- Lets the operator read a row of figure wheels through the sloping face of a sealed nylon housing, and makes the figures look slightly taller.
- Datum: centre of the opening, on the housing's outer face; depths go inward.
- Housing wall: 1.5 mm thick. It is formed round this part and must hold it both ways without relying on a bond.
- Wheels: 14.8 mm across, on one axis 9.26 mm deep, so their surface comes within 1.86 mm of the outer face. The row runs from 10.9 mm on one side of the centre to 9.6 mm on the other. One figure takes 4.65 mm of height.
- Hands, tools and chips rub over the outer face.
- Oil and coolant splashes, up to 70 °C.
- 50,000 a year.

The part has to be clear and survive being moulded into a nylon wall, so I injection mould it in copolyester, in a grade that stays stiff at 70 °C.

The lens is 22 × 6 mm: wider than the 20.5 mm row, and tall enough for a whole figure with part of its neighbours. Its front is curved across the height and rises 0.5 mm, which magnifies slightly. Even the crown stays 0.1 mm below the housing's face, so a flat object sliding over the face misses it. The back is flat and flush with the inside of the wall, 0.36 mm from the wheels.

With no bond to rely on, shape must hold the window. A flange 0.8 mm thick stands out 0.6 mm all round, and the wall covers its front. The two long back edges are bevelled 0.4 mm, so nylon also flows in behind them.

CAD program (CadQuery, mm):

```python
"""Window."""

import cadquery as cq

window_w = 22
window_h = 6
window_sink = 0.6
lens_rise = 0.5
wall = 1.5
window_lap, window_flange, window_key = 0.6, 0.8, 0.4

# flange; the case flows behind its two bevels and holds it both ways
flange = (
    cq.Workplane("XY")
    .workplane(offset=-wall)
    .rect(window_w + 2 * window_lap, window_h + 2 * window_lap)
    .extrude(window_flange)
    .faces("<Z")
    .edges("|X")
    .chamfer(window_key)
)

# magnifying lens
y = window_h / 2
lens = (
    cq.Workplane("YZ")
    .moveTo(-y, -window_sink)
    .lineTo(-y, -wall)
    .lineTo(y, -wall)
    .lineTo(y, -window_sink)
    .threePointArc((0, lens_rise - window_sink), (-y, -window_sink))
    .close()
    .extrude(window_w / 2, both=True)
)

window = flange.union(lens)

result = window
```
